- Floor plate of a disinfection robot's base; 300 a year; indoors.
- Datum: plate centre, x across, y rearward, mm.
- Below: casters, M6 on 48 × 48 about (±145, ±145); pivot blocks, M6 at (±56.9/±74.9, −82/−54), 6 mm dowels at (±56.9, −96/−40); tray, M4 at (0, ±233), (±74, ±118), (±90, ±222), (±199, ±100); floor sensors, M3 at (±116/±150, ±204), (±200, ±110/±144).
- Above: battery, 160 × 300 and 9.5 kg, standing on the plate about its centre, so screws and dowels from below must not stand proud under it; frame posts, M8 at (±103, ±90); shelf posts, 9 mm pilots at (±106, −118/60); brackets, M5 at (±183, ±126), (±36, ±170), (±58, −220), (±33, 218); fuse, M4 at (91/159, 192).
- Moving through it: wheels, |x| from 140 (their screw heads from 137.8), |y| to 92; arms and leads, |x| from 83, y −70 to 45.
- Load: 684 N up on each caster pair, 159 from centre; frame posts press down.
- Room: radius 275, |x| to 208.

Nearly everything here is a hole pattern in one plane, so the part is a flat laser-cut plate. In 6 mm S235 most screws can go into threads in the plate itself, without nuts. The 6.2 mm dowel holes are drilled and the 9 mm pilot holes reamed in one jig, and the plate is zinc plated.

The outline is a disc of 262 mm radius cut to 396 × 480, with wings out to x = ±206 that carry the outer sensors and tray screws. Cut-outs begin at |x| = 136 for the wheels, and at |x| = 82 between y = −72 and 48 for the arms and leads. A window of 80 × 240 opens the middle.

This leaves two strips 42 mm wide, and two M6 threads cut each to 30 mm. The casters bend the plate about the posts with 684 × (159 − 90) = 47 N m. Two strips of 30 × 6 have 360 mm³, so the stress is 131 MPa against a yield of 235.

The model, in CadQuery:

```python
"""Chassis plate."""

import math
import cadquery as cq

CHASSIS_T = 6
CHASSIS_R = 262
CHASSIS_SIZE = (396, 480)
CHASSIS_WINGS = (412, 300)
CHASSIS_WINDOW = (80, 240)
WHEEL_GAP = 190
CARRIER_GAP = (82, -72, 48)  # its inner, front and rear edge
SHELF_POST_Y = (-118, 60)
SHELF_PILOT = 9  # H7 in chassis and shelf
POST_PITCH = (206, 180)
POST_HOLE = 9.5
SIDE_FOOT_Y = 126
SIDE_SCREW_X = 183
GRIP_SCREW_X = 36
GRIP_SCREW_Y = 170
LIDAR_Y = -220
STOOL_SCREW_X = 58
TRAY_POSTS = [(0, -233), (0, 233), *((i * x, j * y) for x, y in ((74, 118), (90, 222), (199, 100)) for j in (-1, 1) for i in (-1, 1))]
CLIFF_SCREW = 17
CLIFF_AHEAD, CLIFF_BESIDE = (266, 408), (400, 254)  # pitches of the floor sensors ahead of the casters, and of those outboard of them
SWITCH_SCREW = (33, 218)
CASTER_PITCH = (290, 290)  # as they swivel, the wheels pass 2 inside the lower rim of the base's shell
CASTER_HOLES = 48
WHEEL_X = 140
BRAKE_L = 19
BRAKE_GAP = 1
CARRIER_T = 28
CARRIER_X = WHEEL_X - BRAKE_GAP - BRAKE_L - CARRIER_T // 2
PIVOT_Y = -68
PIVOT_L = 50
END_PLAY = 0.2
BUSH_FLANGE = (24, 1)
PIVOT_BORE = PIVOT_L - CARRIER_T - 2 * BUSH_FLANGE[1] - END_PLAY
BLOCK_X = CARRIER_X - (PIVOT_L - PIVOT_BORE) / 2
BLOCK_SCREWS = [(x, y) for x in (-34, -16) for y in (-14, 14)]  # from the pivot, at the block's outer face
BLOCK_DOWELS = [(-34, -28), (-34, 28)]
DOWEL_HOLE = 6.2
EAR = 7
UNITS = {  # name: length, width, height, screw, plugs on top
    "Computer": (140, 100, 45, 4, [(x, 30) for x in range(-56, 57, 16)]),
    "Motor driver": (130, 97, 31, 4, [(-50, -30), (-30, -30), (0, -30), (30, -30), (50, -30), (-15, 30), (15, 30), (45, 30), (15, -30), (-15, -30)]),
    "Converter": (56, 44, 25, 4, [(-18, 0), (0, 0), (18, 0)]),
    "Speaker": (44, 26, 16, 3, [(15, 0)]),
    "Safety relay": (90, 44, 50, 4, [(x, 0) for x in range(-35, 36, 14)]),
    "Distribution block": (130, 40, 28, 4, [(x, 0) for x in range(-56, 57, 14)]),
    "Contactor": (50, 44, 50, 4, [(-16, 8), (16, 8), (0, -12)]),
    "Fuse": (54, 24, 22, 4, [(-18, 0), (18, 0)]),
    "Lamp fuses": (80, 36, 26, 4, [(13 * k - 32.5, 0) for k in range(6)]),
    "Main switch": (48, 44, 26, 4, [(-14, 0), (14, 0)]),
    "Brake release": (24, 18, 24, 4, []),
    "Air sensor": (70, 30, 21, 3, [(0, 0)]),
    "Ion sensor": (70, 30, 30, 3, [(0, 0)]),
    "Ioniser": (40, 22, 20, 3, [(0, 0)]),
    "Radar": (30, 24, 9, 3, []),
    **dict.fromkeys(("Ballast", "Small ballast"), (146, 36, 40, 4, [(x, 0) for x in range(-60, 61, 20)])),
}
ON_CHASSIS = [("Fuse", 125, 192, 0)]
SHELF_POSTS = [(way * CARRIER_X, y) for way in (1, -1) for y in SHELF_POST_Y]


def grid(pitch_x, pitch_y):
    return [(i * pitch_x / 2, j * pitch_y / 2) for j in (-1, 1) for i in (-1, 1)]


def unit_screws(units):
    """Places of the two screws of each cased unit, on the face that it stands on."""
    points = []
    for name, x, y, turn in units:
        reach = UNITS[name][0] / 2 + EAR
        angle = math.radians(turn)
        points += [(x + way * reach * math.cos(angle), y + way * reach * math.sin(angle)) for way in (-1, 1)]
    return points


def cliff_screws():
    ahead = [(x + way * CLIFF_SCREW, y) for x, y in grid(*CLIFF_AHEAD) for way in (-1, 1)]
    beside = [(x, y + way * CLIFF_SCREW) for x, y in grid(*CLIFF_BESIDE) for way in (-1, 1)]
    return ahead + beside


def on_blocks(points):
    """Where these points of the two pivot blocks lie in plan."""
    return [(way * (BLOCK_X + x), PIVOT_Y + way * y) for way in (1, -1) for x, y in points]


inner, front, rear = CARRIER_GAP
part = (
    cq.Workplane("XY")
    .circle(CHASSIS_R)
    .extrude(CHASSIS_T)
    .intersect(cq.Workplane("XY").rect(*CHASSIS_SIZE).extrude(CHASSIS_T))
    .union(cq.Workplane("XY").rect(*CHASSIS_WINGS).extrude(CHASSIS_T))
    .pushPoints([(way * (WHEEL_X - 4 + 50), 0) for way in (-1, 1)])
    .rect(100, WHEEL_GAP)
    .cutBlind(CHASSIS_T)
    .pushPoints([(way * (inner + 50), (front + rear) / 2) for way in (-1, 1)])
    .rect(100, rear - front)
    .cutBlind(CHASSIS_T)
    .edges("|Z")
    .fillet(3)
    .cut(cq.Workplane("XY").rect(*CHASSIS_WINDOW).extrude(CHASSIS_T).edges("|Z").fillet(20))
)
for size, places in (
    (POST_HOLE, grid(*POST_PITCH)),
    (SHELF_PILOT, SHELF_POSTS),
    (DOWEL_HOLE, on_blocks(BLOCK_DOWELS)),
    (6, [*on_blocks(BLOCK_SCREWS), *((x + u, y + v) for x, y in grid(*CASTER_PITCH) for u, v in grid(CASTER_HOLES, CASTER_HOLES))]),
    (5, [*grid(2 * GRIP_SCREW_X, 2 * GRIP_SCREW_Y), *grid(2 * SIDE_SCREW_X, 2 * SIDE_FOOT_Y), *((way * x, y) for x, y in ((STOOL_SCREW_X, LIDAR_Y), SWITCH_SCREW) for way in (-1, 1))]),
    (4, [*TRAY_POSTS, *unit_screws(ON_CHASSIS)]),
    (3, cliff_screws()),
):
    part = part.cut(cq.Workplane("XY").pushPoints(places).circle(size / 2).extrude(CHASSIS_T))

result = part
```
